- Keeps a toothed belt from walking off a small motor pulley. One sits on each side of the belt.
- The aluminium pulley has a seat at each end, 26 mm in diameter and 1 mm wide, ending at a shoulder. Its tooth tips are on 31 mm and its bore is 8 or 14 mm.
- The back of the 10 mm wide belt runs on a 33 mm diameter.
- The belt pushes sideways with some tens of newtons, at up to 6,000 rpm.
- It must stay on without screws, and nothing may stand past the pulley's end.
- Light grease and belt dust; no coolant.
- Three pulleys per robot, 600 robots a year: 3,600 pieces.

With no screws allowed, a press fit has to hold the ring. The bore is 25.93 mm on a 26 mm seat. On a pulley with a 14 mm bore, that gives a contact pressure near 73 MPa and about 215 MPa of hoop stress in the steel. Friction then holds roughly 73 × 73.5 mm² × 0.12 ≈ 640 N, far above the belt's push.

The outside is 37 mm, so the rim stands 2 mm above the belt's back. At 0.9 mm thick it stays just inside the 1 mm seat.

At 3,600 a year the ring is turned from free-cutting steel bar and parted off. It is a plain rectangle in section, with no chamfers to cut. Tumbling takes off the burrs, and zinc plating protects it.

The part in build123d (millimetres):

```python
"""Small rim."""

import math
from typing import NamedTuple
from build123d import *

def polar(radius, angle, centre=(0, 0)):
    return centre[0] + radius * math.cos(math.radians(angle)), centre[1] + radius * math.sin(math.radians(angle))


def circle_of(count, diameter, first=0):
    return [polar(diameter / 2, first + 360 * k / count) for k in range(count)]


class Bolts(NamedTuple):
    """A pattern of screws: thread, length and places."""
    m: int
    length: int
    points: list


LEAD = 0.5  # lead-in chamfers


class Motor(NamedTuple):
    watts: int
    square: float
    stator: float
    brake: float
    encoder: float
    pilot: float
    bolt_circle: float
    m: int
    flange: float
    shaft: float
    shaft_length: float
    grams: int

    @property
    def points(self):
        return circle_of(4, self.bolt_circle, 45)


MOTOR_750 = Motor(750, 80, 68, 34, 26, 70, 90, 6, 8, 19, 36, 2900)
MOTOR_200 = Motor(200, 60, 46, 30, 26, 50, 70, 5, 6, 14, 30, 1200)
MOTOR_100 = Motor(100, 40, 44, 24, 22, 30, 46, 3, 5, 8, 30, 600)


class Reducer(NamedTuple):
    """Lengths run from the output face."""
    body: float
    length: float
    flange: float
    flange_t: float
    output: float
    hub_t: float
    cup: float
    mouth: float
    bore: float
    wave_t: float
    proud: float = 2  # the output stands so far out of the case
    cycloidal: bool = False


J1_GEAR = Reducer(190, 58, 190, 40, 160, 18, 84, 150, 52, 20, cycloidal=True)  # hollow
J4_GEAR = Reducer(110, 40, 110, 31, 86, 12, 64, 86, 29, 12)  # hollow strain wave, size 25
HOLLOW_SHAFT = {J1_GEAR: (64, 14, 24), J4_GEAR: (38, 10, 20)}  # diameter; spigot and shaft end past the seat
BELT_PITCH = 5
MODULE, TIP_RELIEF = BELT_PITCH / math.pi, 0.42
GROOVE_WIDE = 2.96
GROOVE_DEEP = 1.25
GROOVE_ANGLE = 50
BELTS = {"J1": (32, 48, 355, 25), "J3": (32, 40, 575, 16), "J4": (20, 32, 255, 10), "J5": (20, 20, 500, 10), "J6": (20, 20, 350, 10)}
RIM_STEP, RIM_T = 1, 0.9  # seat and thickness of a pulley's pressed-on rim
RIM_PRESS = {"Large motor pulley": 0.04, "Small motor pulley": 0.035}  # on the radius
J1_PULLEY = Bolts(3, 35, circle_of(6, 58))
J4_PULLEY = Bolts(3, 16, circle_of(6, 33.5))


def corners(profile):
    """A profile's points (r, z), with the chamfers that some carry as a third number."""
    points = []
    for k, (r, z, *chamfer) in enumerate(profile):
        here = Vector(r, z)
        ends = [here + (Vector(*other[:2]) - here).normalized() * chamfer[0] for other in (profile[k - 1], profile[(k + 1) % len(profile)])] if chamfer else [here]
        points += [(p.X, p.Y) for p in ends]
    return points


def section(profile, at=Location()):
    """Half of a round part's section, to revolve about z."""
    return at * Face(Wire.make_polygon([(r, 0, z) for r, z in corners(profile)]))


class Pulley(NamedTuple):
    teeth: int
    belt: float
    bore: float
    low: float = -0.5
    over: float = 0.5
    set_screw: tuple = None  # thread, length; it keeps a keyed pulley from sliding along its shaft
    rims: bool = False
    nose: float = 0  # a hub that bears on a bearing's inner ring
    gear: Reducer = None  # bolted to this reducer's hollow shaft
    bolts: Bolts = None

    @property
    def tip(self):
        return round(MODULE * self.teeth / 2 - TIP_RELIEF, 2)

    @property
    def rim_seat(self):
        return math.floor(self.tip - GROOVE_DEEP - 1)

    @property
    def groove(self):
        """The corners of the groove on +x."""
        top, root = math.sqrt(self.tip ** 2 - GROOVE_WIDE ** 2 / 4), self.tip - GROOVE_DEEP
        floor = GROOVE_WIDE / 2 - (top - root) * math.tan(math.radians(GROOVE_ANGLE / 2))
        return [(top, -GROOVE_WIDE / 2), (root, -floor), (root, floor), (top, GROOVE_WIDE / 2)]

    @property
    def profile(self):
        bore, top = self.bore / 2, self.belt + self.over
        low = [(bore, self.low - RIM_STEP, 0.3), (self.rim_seat, self.low - RIM_STEP), (self.rim_seat, self.low)] if self.rims else [(bore, self.low, 0.3)]
        high = [(self.rim_seat, top), (self.rim_seat, top + RIM_STEP), (bore, top + RIM_STEP, 0.3)] if self.rims else [(bore, top, 0.3)]
        if self.nose:
            low = [(bore, -self.nose, 0.3), (bore + 2, -self.nose), (bore + 2, self.low)]
        if self.gear:
            pilot = HOLLOW_SHAFT[self.gear][0] / 2
            high = [(pilot, top, LEAD), (pilot, top - 3), (bore, top - 3)]
        return low + [(self.tip, self.low), (self.tip, top)] + high


PULLEYS = {
    "J1 motor pulley": Pulley(BELTS["J1"][0], BELTS["J1"][3], MOTOR_750.shaft, set_screw=(5, 12), rims=True),
    "Large motor pulley": Pulley(BELTS["J3"][0], BELTS["J3"][3], MOTOR_750.shaft, set_screw=(5, 12), rims=True),
    "Small motor pulley": Pulley(BELTS["J4"][0], BELTS["J4"][3], MOTOR_200.shaft, set_screw=(4, 6), rims=True),
    "Wrist pulley": Pulley(BELTS["J6"][0], BELTS["J6"][3], MOTOR_100.shaft, set_screw=(4, 6), rims=True),
    "J1 pulley": Pulley(BELTS["J1"][1], BELTS["J1"][3], J1_GEAR.bore, -1, 3, gear=J1_GEAR, bolts=J1_PULLEY),
    "J3 pulley": Pulley(BELTS["J3"][1], BELTS["J3"][3], 14, set_screw=(5, 12), nose=3),
    "J4 pulley": Pulley(BELTS["J4"][1], BELTS["J4"][3], 27, -1, 3, gear=J4_GEAR, bolts=J4_PULLEY),
}


def rim_profile(name):
    size = PULLEYS[name]
    bore, outside = size.rim_seat - RIM_PRESS[name], round(size.tip) + 2.5
    return [(bore, 0), (outside, 0), (outside, RIM_T), (bore, RIM_T)]


name = "Small motor pulley"

with BuildPart() as ring:
    revolve(section(rim_profile(name)), Axis.Z)

result = ring.part
```
